The lamp head of a driverless stacker stands about 1.9 m above the floor. Its side wall is a ring of 1.9 mm aluminium sheet, 220 x 500 mm outside with corners rounded 50. We need its top.

From the ring's centre, two pillars stand 205 mm either way along the long axis. They end level with the ring's upper edge and have M5 threads. These two points hold the whole hood down. A fitter takes out the screws and lifts ring and top off together to reach the lamp boards, so the two must stay one unit.

Hands will grab and lean on it. Dust must not fall in. A cable pulley on the mast passes 20 mm behind the ring, so nothing may stick out far there. One per truck, 150 a year.

The top has to join the ring for good, so it is made of an aluminium that welds well, 5052-H32. Steel would need screws or rivets to the aluminium ring and would add weight at the highest point of the housing.

It is a flat laser-cut plate with the ring's own outline, 220 x 500 mm with 50 mm corners. With no overhang it keeps the full 20 mm to the passing pulley, and the edge can be welded and dressed flush.

At 3.04 mm it is thicker than the ring. The two screws pull on the plate alone, and people will lean on its unsupported middle.

Two 5.5 mm holes, 205 mm either side of the centre, take the M5 screws. There are no other openings, so dust stays out. White powder coat goes on after welding. The laser leaves the plate's upper edge square, too sharp for hands that grab it, so it is rounded to 1 mm all round before the coat. The 2.04 mm of upright edge below the rounding is left for the weld.

The part in FreeCAD (millimetres):

```python
"""Head lid. The ring's centre is at x = -300, y = 0, and its upper edge at z = 0; the long axis runs along y."""

import FreeCAD as App
import Part
from FreeCAD import Vector

T3 = 3.04
SIDES = (-1, 1)
CLEAR = {3: 3.4, 4: 4.5, 5: 5.5, 6: 6.6, 8: 9, 10: 11, 12: 13.5, 16: 17}
HEAD_X = -300
HEAD = (220, 500)
HEAD_R = 50
PILLAR_Y = 205


def drill(part, places, d, depth):
    """Holes down the z of each place, in the part."""
    return part.cut([Part.makeCylinder(d / 2, depth, p, Vector(0, 0, -1)) for p in places])


PILLARS = [Vector(HEAD_X, s * PILLAR_Y, 0) for s in SIDES]

lid = Part.makeBox(HEAD[0], HEAD[1], T3, Vector(HEAD_X - HEAD[0] / 2, -HEAD[1] / 2, 0))
corners = [e for e in lid.Edges if abs(e.CenterOfMass.z - T3 / 2) < 0.01]
lid = lid.makeFillet(HEAD_R, corners)
upper = [e for e in lid.Edges if e.CenterOfMass.z > T3 - 0.01]
lid = lid.makeFillet(1, upper)  # hands grab this edge
lid = drill(lid, [p + Vector(0, 0, T3) for p in PILLARS], CLEAR[5], T3)

result = lid
Part.show(result)
```
